The pinion on a small servo's motor drives the first wheel of its gear train. Measure heights from the front face of the motor's can.

The shaft is 1.5 mm steel and ends at 3.15 mm. Its end is knurled with eight sharp ridges, 1.56 mm across. The motor's front boss ends at 0.9 mm. The wheel has 53 teeth, module 0.3, 20° pressure angle and a tip diameter of 16.25 mm; its teeth are thinned to 0.32 mm at the pitch circle; it lies from 1.25 to 2.25 mm, on an axis 9.45 mm away, and must turn 5.3 times slower than the motor. The case leaves a hole 4.8 mm across round the pinion, closed at 3.4 mm.

It runs at up to 16,000 rpm, greased, and passes 4.7 mN m at stall. It must never slip on the shaft. We build 100,000 servos a year.

A ratio of 5.3 against 53 teeth makes this a 10-tooth pinion. At module 0.3 that is tiny: the root is 2.5 mm across, which leaves 0.5 mm of wall round the shaft. A plastic wall that thin would creep under a press fit and let go, so the pinion is free-cutting brass, turned from bar and then hobbed.

The teeth are shifted outward by 0.4 module. This thickens their roots and limits undercut, and brings the tips to 3.84 mm. At the pitch circle they are 0.56 mm thick, which with the wheel's 0.32 mm leaves 0.06 mm of backlash in the 0.94 mm pitch. The load is light: 4.7 mN m on a 1.5 mm working radius is about 3 N.

The bore is 1.5 mm, held to H9, so the ridges always sink in. The end that goes on first has a 0.1 mm chamfer. The pinion is 2 mm long and sits flush with the shaft's tip. It then covers the whole 1 mm face of the wheel and clears both the motor's boss and the case by 0.25 mm.

CAD program (build123d, mm):

```python
"""Motor pinion. The end that goes on first lies on z = 0, which is 1.15 mm in front of the motor can's face; +Z points to the shaft's tip."""

from collections import namedtuple
from math import acos, cos, pi, radians, sin, tan
from build123d import *

LEAD_IN = 0.3
Stage = namedtuple("Stage", "module pinion wheel centres angle shift backlash pinion_tip wheel_tip")
STAGE_1 = Stage(0.3, 10, 53, 9.45, 20.0, 0.4, 0.06, 3.84, 16.25)
TIP_CLEARANCE = 0.25  # modules
MOTOR_SHAFT_D = 1.5
PINION_L = 2.0
PINION_BORE = MOTOR_SHAFT_D


def level(z):
    return Plane.XY.offset(z)


def gear_plan(z, stage, wheel, facing):
    """Involute teeth joined by one full radius at the root. A pinion points a tooth, and a wheel a gap, toward the angle facing."""
    def involute(angle):
        return tan(angle) - angle

    def polar(r, angle):
        return r * cos(angle), r * sin(angle)

    all_teeth, cutting = stage.pinion + stage.wheel, radians(stage.angle)
    working = acos(stage.module * all_teeth / 2 * cos(cutting) / stage.centres)
    teeth, tip_d, mate_d = (stage.wheel, stage.wheel_tip, stage.pinion_tip) if wheel else (stage.pinion, stage.pinion_tip, stage.wheel_tip)
    step, base_r, tip_r = 2 * pi / teeth, stage.module * teeth / 2 * cos(cutting), tip_d / 2
    root_r = stage.centres - mate_d / 2 - TIP_CLEARANCE * stage.module
    on_pitch = (pi / 2 + 2 * stage.shift * tan(cutting)) / stage.pinion + involute(cutting) - involute(working)
    if wheel:
        on_pitch = (pi - stage.pinion * on_pitch - stage.backlash * all_teeth / (2 * stage.centres)) / stage.wheel

    def roll(r):
        return acos(min(base_r / r, 1))

    def half_angle(r):
        return on_pitch + involute(working) - involute(roll(r))

    def root_bottom(r):
        """How deep the radius reaches that is tangent to both flanks at r."""
        half_gap = step / 2 - half_angle(r)
        return r * cos(half_gap) - r * sin(half_gap) * tan(pi / 4 - (half_gap + roll(r)) / 2)

    form_r = min((root_r + stage.module * k / 500 for k in range(500)), key=lambda r: abs(root_bottom(r) - root_r))
    start_r = max(base_r, form_r)
    radii = [start_r + (tip_r - start_r) * (k / 4) ** 1.5 for k in range(5)]
    edges = []
    for k in range(teeth):
        middle = radians(facing) + step * (k + wheel / 2)
        for side in (-1, 1):
            edges.append(Edge.make_spline([Vector(polar(r, middle + side * half_angle(r))) for r in radii]))
            if form_r < base_r:
                edges.append(Edge.make_line(*[polar(r, middle + side * half_angle(r)) for r in (form_r, base_r)]))
        edges.append(Edge.make_three_point_arc(*[polar(tip_r, middle + side * half_angle(tip_r)) for side in (-1, 0, 1)]))
        edges.append(Edge.make_three_point_arc(polar(form_r, middle + half_angle(form_r)), polar(root_r, middle + step / 2),
                                               polar(form_r, middle + step - half_angle(form_r))))
    with BuildSketch(level(z)) as plan:
        make_face(edges)
    return plan.sketch


def turned(*points):
    """Half a section through the Z axis, as (radius, height) points."""
    with BuildSketch(Plane.XZ) as half:
        with BuildLine():
            Polyline(*points, close=True)
        make_face()
    return half.sketch


def bore(diameter, mouth, end, lead_in=LEAD_IN):
    """Half the section of a hole from its chamfered mouth to its end."""
    r, way = diameter / 2, 1 if end > mouth else -1
    return turned((0, mouth), (r + lead_in, mouth), (r, mouth + way * lead_in), (r, end), (0, end))


with BuildPart() as pinion:
    extrude(gear_plan(0, STAGE_1, False, 90), PINION_L, dir=(0, 0, 1))
    revolve(bore(PINION_BORE, 0, PINION_L, 0.1), mode=Mode.SUBTRACT)

result = pinion.part
```
